In a scissor lift, the two inner links of a cross must turn together, or the load on top can rock from side to side. The links are steel, 20 mm wide and 5 mm thick, with inner faces 174 mm apart. The connecting piece sits on their middle pivot axis, and an 8 mm rod has to pass freely through it. When the load rocks, it tries to twist one link against the other with up to 26 N m. Any twist shows directly as tilt, so stiffness matters more than strength. The lift works indoors and is seen; ten pieces are wanted each year.

Torsion calls for a closed round section, and the rod needs a bore anyway. Precision steel tube of 18 × 4 mm has both: its 10 mm bore leaves 1 mm round the rod, and its outside stays within the links' 20 mm width.

At 26 N m the shear stress is 26,000/1,036 = 25 MPa. Over 174 mm the tube twists by 26,000 × 174/(79,300 × 9,324) = 0.0061 rad, or 0.35°. Aluminium of the same size would twist three times as far and could not be welded to steel links.

The tube is S235, sawn square to 174 mm, so its ends set the width of the frame. It is welded to both links and zinc plated with them.

CAD program (FreeCAD, mm):

```python
"""Tie tube."""

import FreeCAD as App
import Part
from FreeCAD import Vector

TIE_TUBE = (18, 4)  # outside and wall; it makes both sides of the lift move as one, so that the load on top can't rock
LINK_X = (87, 92.5)


def make_tie_tube():
    d, wall = TIE_TUBE
    base, length = Vector(0, 0, -LINK_X[0]), 2 * LINK_X[0]
    outside = Part.makeCylinder(d / 2, length, base)
    bore = Part.makeCylinder(d / 2 - wall, length, base)
    return outside.cut(bore)


result = make_tie_tube()
Part.show(result)
```
